Joins an air cylinder to the two side plates that carry a gripper's jaws, and guides the cylinder's push rod.
- Datum: the cylinder's front face and axis, z forward.
- Cylinder: 52 × 52. M5 screws come through it at (±20, ±20) and stand 10.5 out of its face.
- Push rod: 11.96 diameter, 15 mm stroke. Drawn back, it starts at z = 6, on the end of the cylinder's own 11.9 rod, and from z = 17 forward it is flattened to a blade 7.6 thick.
- Side plates: 56 wide, one on each side of the jaws, from z = 14.3 forward; each has two 4.5 mm holes at z = 23, ±19 from the axis.
- Jaws: 16 thick together, free to swing between the plates about a pivot at z = 80; their tails sweep back to z = 34.
- Thrust: 754 N from the cylinder, returned through the side plates.
- Light, as it counts against the payload.
- 300 a year.

One block can do three jobs here: bolt to the cylinder, space the side plates and guide the rod. It is milled from 6061-T6 for low weight.

The rear 14 mm is a collar, 56 × 52, with four M5 threads right through, so the 10.5 of screw is fully used. In front, both sides are stepped down to a tongue 16.2 thick. That spaces the side plates 0.1 clear of the jaws on each face, and the steps leave a flat seat for each plate.

The tongue is 18 long and ends at z = 32, which is 2 short of the swinging tails. The rod's hole is reamed 12 over the whole 32. The push rod's full round is 11 long and stays inside throughout the stroke, from z = 6 to 17 when drawn back and from z = 21 to 32 when fully out. That is a guide of just under one diameter. The blade's round edges add 15 to it when the rod is drawn back, but nothing at full stroke, so the rod also relies on the cylinder's own bearing to keep it straight.

Two M4 threads run through the tongue, and each takes a screw from both sides. The 754 N thrust is shared by four screws, at 190 N each.

The model, in FreeCAD:

```python
"""Gripper body."""

import FreeCAD as App
import Part
from FreeCAD import Vector

STOCK = 3


def grid(us, vs):
    return tuple((u, v) for u in us for v in vs)


BRACKET_THICK = 10
CYLINDER = (52, 40)
ROD_D = 12
CYLINDER_SCREWS = grid((-20, 20), (-20, 20))
BLOCK_FROM = BRACKET_THICK + CYLINDER[1]
COLLAR_LONG = 14
COLLAR_SIZE = (56, CYLINDER[0])
TONGUE_LONG = 18
JAW_THICK = 16
JAW_PLAY = 0.1
CHEEK_SCREWS = grid((0,), (-19, 19))
CHEEK_X = BLOCK_FROM + COLLAR_LONG + TONGUE_LONG / 2
TONGUE_HALF = JAW_THICK / 2 + JAW_PLAY
thick = COLLAR_LONG + TONGUE_LONG

body = Part.makeBox(COLLAR_SIZE[0], COLLAR_SIZE[1], thick, Vector(-COLLAR_SIZE[0] / 2, -COLLAR_SIZE[1] / 2, 0))
upright = [e for e in body.Edges if e.BoundBox.ZLength > thick / 2]
body = body.makeFillet(8, upright)

BODY_STEPS = [Part.makeBox(64, 20, TONGUE_LONG + STOCK, Vector(-32, y, COLLAR_LONG)) for y in (TONGUE_HALF, -TONGUE_HALF - 20)]
ROD_GUIDE = Part.makeCylinder(ROD_D / 2, thick + 2 * STOCK, Vector(0, 0, -STOCK))
# cylinder screws
BODY_BACK = [Part.makeCylinder(5 / 2, COLLAR_LONG + 2 * STOCK, Vector(x, y, -STOCK)) for x, y in CYLINDER_SCREWS]
# cheek screws
BODY_SIDE = [
    Part.makeCylinder(4 / 2, 2 * (TONGUE_HALF + STOCK), Vector(v, -TONGUE_HALF - STOCK, CHEEK_X - BLOCK_FROM + u), Vector(0, 1, 0))
    for u, v in CHEEK_SCREWS
]

for feature in [*BODY_STEPS, ROD_GUIDE, *BODY_BACK, *BODY_SIDE]:
    body = body.cut(feature)

result = body
Part.show(result)
```
